- Holds a robot's tilting tool head and its two gear cartridges. Oil inside, coolant outside.
- Datum: tilt axis Y crosses forearm axis X.
- Forearm face, X −190: 198 × 150; M8 threads at (Y, Z) ±(−17, 65), ±(0, 65), ±(17, 65), ±(−78, 61), ±(−85, 43); Ø8 dowels at ±(−50, 58).
- Head: Ø156 × 52, tilts −125° to +120°, enters from +Y. Seals Ø160 and Ø155 at Y ±30.
- +Y cover: Ø159.9 spigot, seated at Y 94.
- −Y bearings: Ø62, Y −104 to −89; thrust Ø90 at −84.5. Cap at −110.
- Cartridges: Ø50, X −150 to −96, at ±(54.5, 25), flanges Ø70 and gears Ø63 behind, pinions Ø27 reaching into the ears; central bearing Ø28 at X −154.
- Peak torque: 460 Nm about X or Y.
- Each kilogram costs the elbow 9.6 Nm.
- 1,500 a year.

Weight and closed oil rooms point to a cored sand casting in A356. Two ears carry the head. The left one is open at Ø160, so the head goes in sideways, still without its flange shaft, and the cover closes it. The right ear is a cup that steps down to the bearing seats. Between the ears the gap is 55 mm, 1.5 mm each side of the head.

The cartridge seats and the Ø72 gear pockets behind them are bored from the forearm's side. A 6 mm wall round each pocket keeps oil out of the open channel where the middle screws sit. Four M5 threads, 14 mm deep, hold each cartridge.

Ten M8 screws pass a 25 mm flange. At the peak each must hold 460 / 0.787 m = 584 N by friction. Their seats are milled parallel to the joint, because a cast face would bend the screws. One dowel hole is a slot, so the two needn't match exactly.

The part in FreeCAD (millimetres):

```python
"""Wrist fork."""

import math
import FreeCAD as App
import Part
from FreeCAD import Vector

X, Y, Z, O = Vector(1, 0, 0), Vector(0, 1, 0), Vector(0, 0, 1), Vector(0, 0, 0)
ACROSS = {"X": (Y, Z, X), "Y": (Z, X, Y), "Z": (X, Y, Z)}  # outlines across X are (y, z), across Y (z, x), across Z (x, y)
COARSE = {3: 0.5, 4: 0.7, 5: 0.8, 6: 1, 8: 1.25, 10: 1.5, 12: 1.75, 16: 2}
WASHERS = {8: (8.4, 16, 1.6), 12: (13, 24, 2.5), 16: (17, 30, 3)}  # ISO 7089: bore, outside, thickness
DRILL_POINT = 118
SNUG = 0.01  # interference of a bearing ring, k5; twice this on large shafts and in most housings, N6
PLAY = 0.1  # a milled bore is so much larger than the bought pilot that goes into it
SLIP = 0.03  # play of a seat that is slid or turned by hand
SLOT_ROOM = 2  # a dowel that only clocks a piece goes into a slot, which is so much longer than wide


def bolt_circle(axis, at, d, count, first=0):
    x_dir, y_dir, _ = ACROSS[axis]
    turns = [math.radians(first + 360 * k / count) for k in range(count)]
    return [Vector(at) + (x_dir * math.cos(t) + y_dir * math.sin(t)) * (d / 2) for t in turns]


def shifted(points, by):
    return [Vector(p) + by for p in points]


def both_sides(half):
    """An outline from its half with v >= 0."""
    return [*half, *[(u, -v, *r) for u, v, *r in half[::-1] if v]]


def inset(points, by):
    """An anticlockwise outline, moved inward."""
    out = []
    for a, b, c in zip(points[-1:] + points[:-1], points, points[1:] + points[:1]):
        n, m = (Z.cross(Vector(q[0] - p[0], q[1] - p[1], 0)).normalize() for p, q in ((a, b), (b, c)))
        corner = Vector(b[0], b[1], 0) + (n + m) * (by / (1 + n.dot(m)))
        out.append((corner.x, corner.y, *b[2:]))
    return out


def tapering(points, rows):
    return [(h, inset(points, by)) for h, by in rows]


def centres(a, b):
    return a[0] * (a[1] + b[1]) / 2


def zero_mark(mouth, way):
    """A drilled dot. Two marks face each other at an axis's zero, which tells the motor's turn; its resolver gives the rest."""
    return "blind", [mouth], way, 3, 0.5


def polar(r, angle):
    return r * math.cos(math.radians(angle)), r * math.sin(math.radians(angle))


TRANSFER_5 = CARTRIDGE_GEAR = (1.5, 40)  # module, teeth
SPOT_DEPTH = 2  # the seats of highly loaded screws are cut so deep into the cast face
FLOATING_SEAT = (28 + SLIP, 9)  # the inner shaft's front bearing slides in it as the shaft grows
WRIST_BACK = -190


def wrist_section(y0, y1, half, corner, r=6):
    """Ten-sided section of the wrist, widest at its parting."""
    lean = 0.025 * half
    return both_sides([(y1, 0), (y1 - lean, half - corner, r), (y1 - corner, half, r), (y0 + corner, half, r), (y0 + lean, half - corner, r), (y0, 0)])


WRIST_JOINT = wrist_section(-99, 99, 75, 17)
CHANNEL_BOLTS, CORNER_BOLTS, WRIST_SEAT_X = [(y, 65) for y in (-17, 0, 17)], [(-78, 61), (-85, 43)], WRIST_BACK + 25
WRIST_BOLTS = [(s * y, s * z) for y, z in CHANNEL_BOLTS + CORNER_BOLTS for s in (1, -1)]
WRIST_DOWELS = [(-50, 58), (50, -58)]
POCKET_X = -150
CENTRE_BOSS_X = POCKET_X - 4
EAR_R, GAP_Y, COVER_Y, CAP_Y = 92, 27.5, 94, -110
EAR_BORE, LIP_BORE, FAR_SEAL_D, SEAL_Y = 160, 157, 155, 30  # each tilt seal is pressed against a shoulder
RING_6_BACK, THRUST_BEARING, SHIM_T, TAIL_BEARING_Y, TAIL_WAY_D = -79, (65, 90, 5), 0.5, -89, 56
THRUST_Y = RING_6_BACK - THRUST_BEARING[2] - SHIM_T
EARS = [(0, CAP_Y), (48, CAP_Y), (77, -90, 20), (90, -62, 40), (EAR_R, -GAP_Y), (EAR_R, COVER_Y), (0, COVER_Y)]
CHEEKS = [(WRIST_BACK, WRIST_JOINT), (WRIST_SEAT_X, WRIST_JOINT), (-158, wrist_section(-98, 98, 69, 17)), (-140, wrist_section(-97, 97, 68, 18)),
          (-100, wrist_section(-92, 92, 63, 20)), (-30, wrist_section(-76, 88, 80, 22))]
CHANNEL_Z, CAST_SEAT_X = 42, WRIST_SEAT_X + SPOT_DEPTH
CHANNEL_FLARE = [(z, [(CAST_SEAT_X, -half, 3), (-100, -half, 20), (-60, -GAP_Y + 2), (-60, GAP_Y - 2), (-100, half, 20), (CAST_SEAT_X, half, 3)]) for z, half in ((CHANNEL_Z + 1, GAP_Y - 1), (90, 50))]
CORNER_RECESS = tapering([(CAST_SEAT_X + 1, -110), (-100, -110), (-112, -66, 10), (CAST_SEAT_X + 1, -66, 5)], [(31, 0), (80, -1.2)])
SCALLOP_D, SCALLOP_W, SCALLOP_WAYS = 60, 10, [90] * len(CHANNEL_BOLTS) + [135, 180]
SCALLOPS = [Vector(WRIST_SEAT_X, s * y, s * z) + Vector(0, *polar(s, angle)) * ((SCALLOP_D - WASHERS[8][1] - 1) / 2)
            for (y, z), angle in zip(CHANNEL_BOLTS + CORNER_BOLTS, SCALLOP_WAYS) for s in (1, -1)]
CHEEK_BOSS, CHEEK_BOSS_AT = [(0, -106), (9, -106, 2), (11, -90), (0, -90)], (-125, 0, 0)
EAR_ROOM = [(0, -82), (54, -82), (70, -78, 5), (74.5, -58, 20), (74.5, 33), (77, 36), (77, COVER_Y), (0, COVER_Y)]
HYPOID_OFFSET = 25
CARTRIDGE_ANGLE = math.degrees(math.asin(HYPOID_OFFSET / centres(TRANSFER_5, CARTRIDGE_GEAR)))
CARTRIDGES = [Vector(0, *polar(s * centres(TRANSFER_5, CARTRIDGE_GEAR), CARTRIDGE_ANGLE)) for s in (1, -1)]
POCKET_D = 72
CENTRE_POCKET_D = 68
CARTRIDGE_D = 50
CARTRIDGE_END = -96
CARTRIDGE_CIRCLE = 60
PASSAGE_D = 29
POCKET_WALL = 6  # stands round each gear pocket where it passes the screws' channel, and keeps the oil in
CARTRIDGE_SCREWS = 4  # they hold the flange on its shim against the hypoid pinion's thrust
COVER_CIRCLE, CAP_CIRCLE, CAP_BORE = 172, 76, 62 - 2 * SNUG
EAR_MOUNT_ANGLE, EAR_MOUNTS = 55, [("right", -50, 181.5, 8), ("left", 50, 2 * EAR_R, 5)]
# kind (plain, reamed, tapped, blind), mouths, way, diameter, depth
FORK_HOLES = {
    "screws": ("plain", [(WRIST_BACK, y, z) for y, z in WRIST_BOLTS], X, 9, 25),
    "top mount": ("tapped", [(-135, 66, 67.5)], -Z, 12, 10), "side mount": ("tapped", [(-108, 93, 36)], -Y, 8, 7),
    **{f"{side} ear mount": ("tapped", bolt_circle("Y", Y * y, d, 1, EAR_MOUNT_ANGLE), bolt_circle("Y", O, -2, 1, EAR_MOUNT_ANGLE)[0], 8, depth) for side, y, d, depth in EAR_MOUNTS},
    "clamp": ("tapped", shifted([CHEEK_BOSS_AT], Y * CHEEK_BOSS[0][1]), Y, 8, 12),
    "zero": zero_mark((0, GAP_Y + 5, EAR_R), -Z),
    "dowels": ("reamed", [(WRIST_BACK, y, z) for y, z in WRIST_DOWELS], X, 8, 11),
    "cartridges": ("tapped", [p for k, at in enumerate(CARTRIDGES) for p in bolt_circle("X", at + X * POCKET_X, CARTRIDGE_CIRCLE, CARTRIDGE_SCREWS, CARTRIDGE_ANGLE + 180 * (k + 1))], X, 5, 14),
    "cover": ("tapped", bolt_circle("Y", (0, COVER_Y, 0), COVER_CIRCLE, 8, 22.5), -Y, 5, 10),
    "cap": ("tapped", bolt_circle("Y", (0, CAP_Y, 0), CAP_CIRCLE, 4, 45), Y, 5, 11)}
TILT_R = 78


def outline(points, origin, x_dir, y_dir):
    """A closed wire through (u, v) corners; a third number rounds the corner."""
    corners = [origin + x_dir * p[0] + y_dir * p[1] for p in points]
    runs = []
    for k, corner in enumerate(corners):
        r = points[k][2] if len(points[k]) > 2 else 0
        if r:
            u = (corners[k - 1] - corner).normalize()
            v = (corners[(k + 1) % len(corners)] - corner).normalize()
            half = math.acos(u.dot(v)) / 2
            back = r / math.tan(half)
            runs.append([corner + u * back, corner + (u + v).normalize() * (r / math.sin(half) - r), corner + v * back])
        else:
            runs.append([corner])
    edges = []
    for run, following in zip(runs, runs[1:] + runs[:1]):
        if len(run) > 1:
            edges.append(Part.Arc(*run).toShape())
        edges.append(Part.LineSegment(run[-1], following[0]).toShape())
    return Part.Wire(edges)


def turn(profile, axis="Z", at=O):
    """Revolves (radius, height) corners about an axis."""
    x_dir, _, z_dir = ACROSS[axis]
    return Part.Face(outline(profile, Vector(at), x_dir, z_dir)).revolve(Vector(at), z_dir, 360)


def disc(d, start, end, axis="Z", at=O):
    return turn([(0, start), (d / 2, start), (d / 2, end), (0, end)], axis, at)


def seat(d, mouth, floor, axis="Z", at=O, lead_in=0.5):
    """A bore with a lead-in chamfer at its mouth."""
    inward = math.copysign(lead_in, floor - mouth)
    return turn([(0, mouth), (d / 2 + lead_in, mouth), (d / 2, mouth + inward), (d / 2, floor), (0, floor)], axis, at)


def slab(points, start, end, axis="Z"):
    x_dir, y_dir, z_dir = ACROSS[axis]
    return Part.Face(outline(points, z_dir * start, x_dir, y_dir)).extrude(z_dir * (end - start))


def stack(rows, axis="Z"):
    """Lofts through (height, outline) rows."""
    x_dir, y_dir, z_dir = ACROSS[axis]
    return Part.makeLoft([outline(points, z_dir * h, x_dir, y_dir) for h, points in rows], True, True)


def pegs(mouths, way, d, length):
    return [Part.makeCylinder(d / 2, length, Vector(p), way) for p in mouths]


def drill_of(kind, d, depth):
    """Diameter and full depth of the drill that goes before a tap or reamer."""
    if kind == "reamed":
        return d - (0.2 if d <= 13 else 0.5), depth + 1
    return round(d - COARSE[d] + 0.01, 1), depth + 2 * COARSE[d]


def drill(kind, mouths, way, d, depth):
    """Tools of a hole pattern; threads are drawn at their major diameter."""
    point = math.tan(math.radians(DRILL_POINT / 2))
    profile = [(0, -0.5), (d / 2, -0.5), (d / 2, depth), (0, depth)]
    if kind in ("tapped", "reamed"):
        drill_d, drill_depth = drill_of(kind, d, depth)
        profile[-1:] = [(drill_d / 2, depth), (drill_d / 2, drill_depth), (0, drill_depth + drill_d / 2 / point)]
    if kind == "blind":
        profile[-1] = (0, depth + d / 2 / point)
    tool = turn(profile)
    return [tool.transformed(App.Placement(Vector(p), App.Rotation(Z, way)).toMatrix()) for p in mouths]


def dowel_slot(kind, mouths, way, d, depth):
    """Draws the last dowel hole out along the line to what places the piece: the first dowel."""
    first, second = Vector(mouths[0]), Vector(mouths[-1])
    along = (first - second).normalize()
    side = way.cross(along) * (d / 2)
    shift, tip = along * (SLOT_ROOM / 2), along * ((d + SLOT_ROOM) / 2)
    a, b = second - shift - side, second + shift - side
    c, e = second + shift + side, second - shift + side
    slot = Part.Wire([
        Part.LineSegment(a, b).toShape(),
        Part.Arc(b, second + tip, c).toShape(),
        Part.LineSegment(c, e).toShape(),
        Part.Arc(e, second - tip, a).toShape()])
    return Part.Face(slot).extrude(way * depth)


def above_and_below(feature):
    return [feature, feature.rotated(O, X, 180)]


def wrist_fork_skin():
    skin = turn(EARS, "Y")
    skin = skin.fuse(stack(CHEEKS, "X"))
    skin = skin.fuse(turn(CHEEK_BOSS, "Y", CHEEK_BOSS_AT))
    for recess in above_and_below(stack(CORNER_RECESS)):
        skin = skin.cut(recess)
    return skin


def wrist_fork_room():
    room = turn(EAR_ROOM, "Y")
    room = room.fuse(disc(2 * (TILT_R + 10), -GAP_Y, GAP_Y, "Y"))
    for flare in above_and_below(stack(CHANNEL_FLARE)):
        room = room.fuse(flare)
    back = CAST_SEAT_X
    room = room.fuse(slab([(-110, 110), (-110, back), (-CHANNEL_Z, back, 5), (-CHANNEL_Z, -50), (CHANNEL_Z, -50), (CHANNEL_Z, back, 5), (110, back), (110, 110)], -GAP_Y, GAP_Y, "Y"))
    room = room.removeSplitter()
    for peg in pegs(shifted(CARTRIDGES, X * WRIST_BACK), X, POCKET_D + 2 * POCKET_WALL, POCKET_X + POCKET_WALL - WRIST_BACK):
        room = room.cut(peg)
    for peg in pegs(shifted(CARTRIDGES, X * (CARTRIDGE_END - 4)), X, PASSAGE_D, 50):
        room = room.fuse(peg)
    return room.removeSplitter()


cuts = [
    wrist_fork_room(),
    seat(EAR_BORE, COVER_Y, SEAL_Y, "Y"),
    disc(LIP_BORE, 1 - SEAL_Y, SEAL_Y, "Y"),
    disc(FAR_SEAL_D, -SEAL_Y - 10, 0, "Y"),
    disc(THRUST_BEARING[1] + PLAY, THRUST_Y, 0, "Y"),
    disc(TAIL_WAY_D, TAIL_BEARING_Y, 0, "Y"),
    seat(CAP_BORE, CAP_Y, TAIL_BEARING_Y, "Y"),
    disc(CENTRE_POCKET_D, WRIST_BACK, CENTRE_BOSS_X, "X")]
for at in CARTRIDGES:
    cuts.append(disc(POCKET_D, WRIST_BACK, POCKET_X, "X", at))
    cuts.append(seat(CARTRIDGE_D, POCKET_X, CARTRIDGE_END + 1, "X", at))
cuts.append(seat(FLOATING_SEAT[0], CENTRE_BOSS_X, CENTRE_BOSS_X + FLOATING_SEAT[1], "X"))
cuts += pegs(SCALLOPS, X, SCALLOP_D, SCALLOP_W)
for holes in FORK_HOLES.values():
    cuts += drill(*holes)
cuts.append(dowel_slot(*FORK_HOLES["dowels"]))

fork = wrist_fork_skin()
for tool in cuts:
    fork = fork.cut(tool)

result = fork.removeSplitter()
Part.show(result)
```
